Backbone of a push-to-clean pen. It locks to the housing in two places, and a sprung carriage runs 8 mm back along it at each push. Datum: housing's rear end, pen axis, z up, in mm.
- Housing: channel 12.6 square; stops at x 1.2 and 118; top slot 4.5 wide, x 2.5 to 56.5, wall z 6.9 to 8; notches 2.1 long, 7.5 wide, at x 8.2 and 43.2. Thumb release.
- Carriage: x 26 to 81 at rest, top z 5.05; stop it at 81. Its 3.4 post ends at x 10.8.
- Return spring: 5 outside, seat at x 2.8.
- Pinion: 14 teeth, module 0.5, 20 degrees, centre x 37.5, z 3.35 to 4.85; turn it.
- Two reels in the open carriage: 9.6 across, at x 37.5 and 50.5, top z 2.95; hold them down.
- Cam collar: 8.1 wide, 9.7 high, 2.4 thick, at x 64.1; carry it, hold its torque.
- Click finger: bump at x 15, y 4.9, z 0 to 2.8; snap it near 7.5 of stroke.
- 50 N back through the post and the spring.
- 200,000 yearly.

Latch, rack, spring seat and cam drive all have to keep their places on one another, so I mould them as one acetal piece: a 1.1 mm plate with everything else standing along the mould's pull.

The latch is a tongue in a window, 4.2 mm wide for the 4.5 mm slot. Its ears are 7.2 mm across and square-faced, so a push can't cam them out of the notches. The plate ends at x 82.5, which lets it travel 35.5 mm: the ears always reach the front notches, 35 mm on.

The rear wall is 1.6 mm thick at its root. As a bare cantilever under 50 N at the axis it sees 50 x 5.05 / 5.5 = 46 MPa, and side ribs help it.

Seven rack teeth span the 8 mm stroke. A yoke holds the collar front and back and on both sides, with 0.1 mm play a side across, so the collar can centre itself. The click ridge overlaps the finger by 0.65 mm, with a long rise and a steep drop.

CAD program (FreeCAD, mm):

```python
"""Frame."""

import FreeCAD as App
import Part
from FreeCAD import Vector
from math import pi, radians, sqrt, tan

DRAFT = 0.5
SLOPE = tan(radians(DRAFT))
PLAY = 0.1  # a side, on what slides or turns
THIN = 0.8  # flanges, ribs and fingers
EXTENSION = 35
STROKE = 8
OVERRUN = 0.5  # the frame can pass the front notches by this, so the ears always reach them
SLOT_X = 2.5
SLOT_W = 4.5
NOTCH_X = 8.2
NOTCH_W = 7.5
RAIL = 6.3
BEARING_X = 118
PLUG_T = 1.2
TONGUE_W, TONGUE_END, TONGUE_TOP = 4.2, 20, 7.1
EAR_L, EAR_TOP, BUTTON_L, BUTTON_TOP, WEDGE_TOP = 1.8, 8, 2.8, 8.9, 7.6
PLATE, SPRING_X, CORNER, TONGUE_ROOT, WINDOW_HALF = 1.1, 2.8, 0.6, 19, 3.9
WAIST_X, ROOT_T, PAD_TOP, PAD_END = 12, 1.75, 6.65, 30  # the tongue thickens into a pad, and 4 N free its ears
RIB_X, RIB_Y, RIB_W, RIB_Z = 11, 4.15, 0.85, 3.15
CLICK_AT = 7.55
CLICK_L = 11
CLICK_H = 2.8
CLICK_Y = 4.25
UNIT = RAIL - 0.15  # half the width of frame and carriage, whose tolerances stack between the rails
CEILING, FRAME_L = UNIT - PLATE, BEARING_X - EXTENSION - OVERRUN
CARRIAGE_X = 26
CARRIAGE_L = 55
SIDE = 1
TAKE_UP_X = 11.5
BULKHEAD_X = 33
CROSS_WALL_X = 49.2
MODULE, TEETH, PRESSURE_ANGLE, BACKLASH, RACK_TEETH, RACK_ADDENDUM = 0.5, 14, 20, 0.08, 7, 0.6
PITCH_R = MODULE * TEETH / 2
STOP_D = 6
CAM_X = 4.1
CAM_T = 2.4
YOKE_T = 1.2
YOKE_Z = -1.5
RETURN_SPRING = dict(wire=0.5, outer=5, active_coils=22, free_length=38, fitted_length=CARRIAGE_X - SPRING_X)  # 4.7 to 7.2 N
SHAFT_X = CARRIAGE_X + BULKHEAD_X + SIDE
NOZZLE_X = CARRIAGE_X + CROSS_WALL_X


def strip(x0, x1, y0, y1, z, height):
    return Part.makeBox(x1 - x0, y1 - y0, abs(height), Vector(x0, y0, min(z, z + height)))


def drafted(x0, x1, y0, y1, z, height, slope=SLOPE):
    """Strip drawn out to a height, narrowing on the way by the slope on each side."""
    wires = []
    for inset, level in ((0, z), (abs(height) * slope, z + height)):
        corners = [
            Vector(x0 + inset, y0 + inset, level),
            Vector(x1 - inset, y0 + inset, level),
            Vector(x1 - inset, y1 - inset, level),
            Vector(x0 + inset, y1 - inset, level),
        ]
        wires.append(Part.makePolygon(corners + corners[:1]))
    return Part.makeLoft(wires, True, True)


def prism(points, direction):
    return Part.Face(Part.makePolygon(points + points[:1])).extrude(direction)


def cradle(x, d, length):
    """Round seat across X, flared open downwards."""
    arc = Part.Arc(Vector(x, -d / 2, 0), Vector(x, 0, d / 2), Vector(x, d / 2, 0)).toShape()
    flare = Part.makePolygon([
        Vector(x, d / 2, 0),
        Vector(x, d / 2 + 0.4, -RAIL),
        Vector(x, -d / 2 - 0.4, -RAIL),
        Vector(x, -d / 2, 0),
    ])
    return Part.Face(Part.Wire([arc] + flare.Edges)).extrude(Vector(length, 0, 0))


half, ear_half = TONGUE_W / 2, (NOTCH_W - SLOT_W + TONGUE_W) / 2
ear_x, button_x = NOTCH_X - EAR_L / 2, NOTCH_X - BUTTON_L / 2
ridge, dedendum = CARRIAGE_X - CLICK_L - CLICK_AT, RIB_Y - PITCH_R

# Plate, rear wall with the spring's seat, side ribs, and the lip that stops the carriage
part = strip(PLUG_T, FRAME_L, -UNIT, UNIT, CEILING, PLATE)
edges = [e for e in part.Edges if e.CenterOfMass.z > UNIT - 0.01 and abs(e.CenterOfMass.y) > 1]
part = part.makeChamfer(CORNER, edges)
wall = drafted(PLUG_T, SPRING_X + CEILING * SLOPE, -UNIT, UNIT, CEILING, -CEILING - UNIT)
edges = [e for e in wall.Edges if e.CenterOfMass.z < -UNIT + 0.01 and abs(e.CenterOfMass.y) > 1]
part = part.fuse(wall.makeChamfer(CORNER, edges))
part = part.fuse(drafted(SPRING_X - 0.5, SPRING_X + 1.2, -3.8, 3.8, CEILING, -UNIT))
part = part.cut(cradle(SPRING_X, RETURN_SPRING["outer"] + 3 * PLAY, 2))
for y in (CEILING, -CEILING - SIDE):
    part = part.fuse(drafted(SPRING_X - 0.5, CARRIAGE_X - STROKE - 0.5, y, y + SIDE, CEILING, -4))
part = part.fuse(strip(CARRIAGE_X + CARRIAGE_L, FRAME_L, -CEILING, CEILING, CEILING, -1.2))

# Click ridge: a long rise and a steep drop
crest = [(ridge - 0.4, CEILING + PLAY), (ridge, CLICK_Y), (ridge + 1.9, CEILING + PLAY)]
part = part.fuse(prism([Vector(x, y, CEILING) for x, y in crest], Vector(0, 0, -CLICK_H - 1)))

# Latch: a tongue in a window, with two ears and the button
part = part.cut(strip(button_x - 1, TONGUE_ROOT, -WINDOW_HALF, WINDOW_HALF, UNIT, -PLATE))
part = part.fuse(strip(SLOT_X + 2 * PLAY, button_x - 1, -half, half, UNIT, TONGUE_TOP - UNIT))
tongue = [(button_x, -half), (TONGUE_END - 0.8, -half), (TONGUE_END, 0), (TONGUE_END - 0.8, half), (button_x, half)]
part = part.fuse(prism([Vector(x, y, TONGUE_TOP) for x, y in tongue], Vector(0, 0, -PLATE)))
wedge = [(NOTCH_X, TONGUE_TOP), (NOTCH_X, WEDGE_TOP), (WAIST_X, TONGUE_TOP), (TONGUE_ROOT, TONGUE_TOP),
         (TONGUE_ROOT, TONGUE_TOP - ROOT_T), (WAIST_X, TONGUE_TOP - PLATE)]
part = part.fuse(prism([Vector(x, -half, z) for x, z in wedge], Vector(0, 2 * half, 0)))
pad = [(TONGUE_ROOT, UNIT), (TONGUE_ROOT, PAD_TOP), (TONGUE_ROOT + 3, PAD_TOP), (PAD_END, UNIT)]
part = part.fuse(prism([Vector(x, -WINDOW_HALF, z) for x, z in pad], Vector(0, 2 * WINDOW_HALF, 0)))
part = part.fuse(strip(ear_x, ear_x + 2 * EAR_L, -ear_half, ear_half, TONGUE_TOP - PLATE, THIN))
part = part.fuse(strip(ear_x, ear_x + EAR_L, -ear_half, ear_half, UNIT, EAR_TOP - UNIT))
button = strip(button_x, button_x + BUTTON_L, -half, half, UNIT, BUTTON_TOP - UNIT)
button = button.makeFillet(0.8, [e for e in button.Edges if e.CenterOfMass.z > BUTTON_TOP - 0.01])
part = part.fuse(button)
groove = 0.3 * sqrt(2) / 2
for y in (-1, 0, 1):
    diamond = [(y + groove, BUTTON_TOP), (y, BUTTON_TOP + groove), (y - groove, BUTTON_TOP), (y, BUTTON_TOP - groove)]
    part = part.cut(prism([Vector(button_x, v, z) for v, z in diamond], Vector(BUTTON_L, 0, 0)))  # grip

# Two ribs run on from the side ribs, stiffen the tongue's root and hold the reels down; one carries the rack
for end, width in ((NOZZLE_X - STROKE - 1, RIB_W), (CARRIAGE_X - STROKE - 1, RIB_W + SIDE / 2)):
    rib = strip(RIB_X, end, RIB_Y, RIB_Y + width, RIB_Z, CEILING - RIB_Z)
    part = part.fuse(rib).fuse(rib.mirror(Vector(0, 0, 0), Vector(0, 1, 0)))
root = pi * MODULE / 2 - BACKLASH + 2 * dedendum * tan(radians(PRESSURE_ANGLE))
tooth_h = dedendum + RACK_ADDENDUM
tip = root - 2 * tooth_h * tan(radians(PRESSURE_ANGLE))
for k in range(RACK_TEETH):
    x = CARRIAGE_X + TAKE_UP_X - (k - 1) * pi * MODULE
    tooth = [
        Vector(x - root / 2, -RIB_Y, RIB_Z),
        Vector(x + root / 2, -RIB_Y, RIB_Z),
        Vector(x + tip / 2, -RIB_Y + tooth_h, RIB_Z),
        Vector(x - tip / 2, -RIB_Y + tooth_h, RIB_Z),
    ]
    part = part.fuse(prism(tooth, Vector(0, 0, CEILING - RIB_Z)))

# A yoke carries the cam collar along, takes its torque on both sides, and lets it centre itself on the barrel
x, pocket = SHAFT_X + CAM_X, (CAM_T + PLAY) / 2
part = part.fuse(
    drafted(x - pocket - YOKE_T, x + pocket + YOKE_T, -RIB_Y - RIB_W, RIB_Y + RIB_W, CEILING, YOKE_Z - CEILING)
)
part = part.cut(drafted(x - pocket, x + pocket, -RIB_Y, RIB_Y, CEILING, YOKE_Z - CEILING, -SLOPE))
part = part.cut(cradle(x - CAM_T - YOKE_T, STOP_D + 4 * PLAY, 2 * (CAM_T + YOKE_T)))

result = part.removeSplitter()
Part.show(result)
```
